A robot's painted base has a window 66 mm wide and 70 mm high in a flat face of 110 by 90 mm that is masked from the paint, and this part closes it and holds two connectors. From the window's centre, M4 threads lie at ±41.5 mm across, at heights of 32, 0 and −32 mm. A power connector, centred 16 mm below, uses the lower four; its insert needs an opening of 60 by 35 mm. An M16 signal socket sits 22 mm above centre and is plugged by hand with about 50 N. The part must also earth the base to the connector's housing. A hood shelters it, and four hundred are wanted each year.

Earthing rules out a plastic or painted plate. Bare 6061 lies metal to metal between the connector's housing and the casting, and needs no coating in this sheltered place. The price is a joint without a gasket.

The outline is 103 by 80 mm, which covers the window by 18.5 mm at the sides and 5 mm above and below. All six screw holes are Ø4.5. The power connector's four screws pass through into the casting, so its cable doesn't load the plate.

Only the signal socket does. Beside its Ø16.4 hole some 22 mm of plate width remains over the 66 mm span: 50 N × 66 / 4 = 825 N mm on 34 mm³, or 24 MPa at 3.04 mm thickness. Everything is flat, so one laser cut makes it.

CAD program (FreeCAD, mm):

```python
"""Socket plate."""

import FreeCAD as App
import Part
from FreeCAD import Vector

SOCKET_SCREWS = (83, 32)
SOCKET_PLATE = 3.04
POWER_CUT = (60, 35)
POWER_AT = -16
BUS_SOCKET_D = 16
BUS_AT = 22
CLEAR = {3: 3.4, 4: 4.5, 5: 5.5, 6: 6.6, 8: 9, 10: 11, 12: 13.5}


def grid(x, y):
    return [(i * x / 2, j * y / 2) for i in (-1, 1) for j in (-1, 1)]


POWER_SCREWS = [(x, y + POWER_AT) for x, y in grid(*SOCKET_SCREWS)]  # through connector and plate
PLATE_SCREWS = [(side * SOCKET_SCREWS[0] / 2, SOCKET_SCREWS[1]) for side in (-1, 1)]


def rounded_box(width, depth, radius, y=0):
    box = Part.makeBox(width, depth, SOCKET_PLATE, Vector(-width / 2, y - depth / 2, 0))
    upright = [e for e in box.Edges if e.BoundBox.ZLength > SOCKET_PLATE / 2]
    return box.makeFillet(radius, upright)


def make_socket_plate():
    plate = rounded_box(SOCKET_SCREWS[0] + 20, 2 * SOCKET_SCREWS[1] + 16, 5)
    cuts = [
        Part.makeCylinder(CLEAR[4] / 2, SOCKET_PLATE, Vector(x, y, 0))
        for x, y in POWER_SCREWS + PLATE_SCREWS
    ]
    cuts.append(rounded_box(*POWER_CUT, 2, y=POWER_AT))
    cuts.append(Part.makeCylinder(BUS_SOCKET_D / 2 + 0.2, SOCKET_PLATE, Vector(0, BUS_AT, 0)))
    return plate.cut(cuts)


result = make_socket_plate()
Part.show(result)
```
